- An ornament: the claw at the end of a toy robot's arm. It should look like a gripper, but it holds nothing.
- The arm is a polypropylene drinking straw, 6.1 mm outside with a 5.7 mm bore. The child pushes the hand on and can turn it about the straw's axis.
- The straw's own bellows hold the pose, so the hand may weigh 1.5 g at most.
- It must stay on when the toy is picked up by the hand.
- Children from eight handle it, so no sharp edges or points.
- One side action at most in its mould.
- 300,000 a year.

A disc with a slot reads as a claw at once and has no thin fingers to snap. It is 19 mm across and 4.5 thick, with a jaw 8 mm wide. The jaw's tips are rounded to 0.5 mm and the rims to 0.3.

To save weight the disc is a shallow tray, with a 1.2 mm wall and a 1.3 mm floor. With the hollow stem the hand has about 810 mm³ of ABS, or 0.9 g.

The stem sets the claw off from the straw's end, which stops on a collar 15 mm from the disc's centre. The spigot beyond it is 5.9 mm across and 8 long, 0.2 tight in the bore, with a small barb. Being round, it lets the child turn the hand.

The mould parts through the stem's axis. The core forms the tray, and the one slide cores the stem.

CAD program (CadQuery, mm):

```python
"""Hand. The stem points to +x and the jaw opens to -x."""

import math
import cadquery as cq

DRAFT = 1  # degrees, on the disc, its tray and the stem's core
WALL = 1.3
STRAW_GRIP = 0.2
LEAD_IN = 0.3
STRAW_D = 6.1
STRAW_WALL = 0.2
SPIGOT_L, SPIGOT_CORE_D, SPIGOT_BARB = 8, 3.2, 0.07
HAND_D, HAND_T, JAW, WRIST_L = 19, 4.5, 8, 15


def tan(degrees):
    return math.tan(math.radians(degrees))


def straw_spigot(start, shoulder):
    """A collar along x from start to shoulder, then the barbed spigot that is pushed into a straw."""
    r, end = (STRAW_D - 2 * STRAW_WALL + STRAW_GRIP) / 2, shoulder + SPIGOT_L
    return (
        cq.Workplane("XY")
        .polyline([(start, 0), (end, 0), (end, r - 0.5), (end - 1.5, r + SPIGOT_BARB), (end - 1.6, r), (shoulder, r),
                   (shoulder, STRAW_D / 2), (start + 1.5, STRAW_D / 2), (start + 0.05, 1.3)])
        .close()
        .revolve(360, (0, 0), (1, 0))
    )


def spigot_core(start, shoulder):
    """The pin that cores a spigot out."""
    end = shoulder + SPIGOT_L
    length = end - start - 2.2
    return (
        cq.Workplane("XY")
        .polyline([(end - length, 0), (end, 0), (end, SPIGOT_CORE_D / 2),
                   (end - length, SPIGOT_CORE_D / 2 - length * tan(DRAFT))])
        .close()
        .revolve(360, (0, 0), (1, 0))
    )


HAND_SPIGOT = (HAND_D / 2 - 1, WRIST_L)


def hand_outline(inset):
    return (
        cq.Sketch()
        .circle(HAND_D / 2 - inset)
        .push([(-HAND_D / 2, 0)])
        .slot(HAND_D, JAW + 2 * inset, mode="s")
        .reset()
        .clean()
        .vertices("<X")
        .fillet(0.5)
        .reset()
    )


def hand_recess():
    return (
        cq.Workplane("XY")
        .placeSketch(hand_outline(1.2))
        .extrude(HAND_T - WALL, taper=DRAFT)
        .mirror("XY")
        .translate((0, 0, HAND_T / 2))
    )


half = cq.Workplane("XY").placeSketch(hand_outline(0)).extrude(HAND_T / 2, taper=DRAFT)

hand = (
    half.union(half.mirror("XY"))
    .faces("|Z")
    .edges()
    .fillet(LEAD_IN)
    .union(straw_spigot(*HAND_SPIGOT))
    .cut(hand_recess())
    .cut(spigot_core(*HAND_SPIGOT))
)

result = hand
```
